- In a gas fire table, loose lava rock of 20 to 50 mm is heaped over the pan. This part keeps it off the spark electrode and the flame sensor.
- Datum: the burner's axis and the pan's floor. The burner's edge is at 82 mm radius.
- Electrode and sensor stand at 91 mm radius, 22 mm apart. The electrode's 10 mm disc is 17 mm high; the sensor's tip is 24 mm high.
- The spark jumps 4 mm to the burner and must not find a shorter way.
- The pan has two 4.5 mm holes, 69 mm apart, on a line square to the radius and 100 mm from the axis.
- The pan's rim is 32 mm above the floor, and nothing may stand over it.
- Flame, rain, and at most the whole rock fill of 2.7 kg.
- 20,000 a year.

The probes need a roof, yet flame must reach them from the burner. A bridge open at both ends gives both. It is a hat section in 0.76 mm stainless 304, which stands the flame and rain: 50 mm wide, 32 mm long and 30 mm high, with a 17 mm foot on each side.

The roof's underside clears the sensor's tip by 5 mm and its top stays below the rim. The side walls are 8 mm from the electrode's disc, twice the spark gap, so the spark goes to the burner.

Fifteen 4 mm holes in the roof let hot gas out, and no lump of rock fits them. The outer end is open too, so a small lump could roll in there; the user should lay a large one against it.

Each foot has a 4.5 mm hole over the pan's. The shape has parallel bends and one thickness, so a progressive die makes it from strip.

CAD program (CadQuery, mm):

```python
"""Pilot hood, drawn upside down: the roof's top is at z = 0, the feet's undersides at z = 30.

x runs along the pan's radius; x = 0 lies 100 mm from the burner's axis.
"""

import cadquery as cq

PAN_T = 0.76
HOOD_L = 32
HOOD_W = 50
HOOD_H = 30
HOOD_FOOT = 17
HOOD_VENT = 4
M4_CLEAR = 4.5
HOOD_HOLES = [(0, s * (HOOD_W + HOOD_FOOT + 2) / 2) for s in (-1, 1)]
HOOD_VENTS = [(x, y) for x in (-9, 0, 9) for y in (-16, -8, 0, 8, 16)]


def hat(width, height, foot, t, length):
    """Hat section sheet along x, folded at an inside radius of one thickness."""
    w = width / 2
    end = w + foot
    under = [(w, 0), (w, height - t), (end, height - t)]
    over = [(end, height), (w - t, height), (w - t, t)]
    half = under + over
    outline = half + [(-y, z) for y, z in reversed(half)]
    part = cq.Workplane("YZ").polyline(outline).close().extrude(length / 2, both=True)

    bends = [
        (w, height - t, t),
        (w - t, t, t),
        (w - t, height, 2 * t),
        (w, 0, 2 * t),
    ]
    for y, z, r in bends:
        for s in (-1, 1):
            corner = cq.selectors.NearestToPointSelector((0, s * y, z))
            part = part.edges("|X").edges(corner).fillet(r)
    return part


shape = hat(HOOD_W, HOOD_H, HOOD_FOOT, PAN_T, HOOD_L)
holes = [(M4_CLEAR, HOOD_HOLES), (HOOD_VENT, HOOD_VENTS)]

for d, places in holes:
    drills = cq.Workplane("XY").pushPoints(places).circle(d / 2).extrude(HOOD_H + 1)
    shape = shape.cut(drills)

result = shape
```
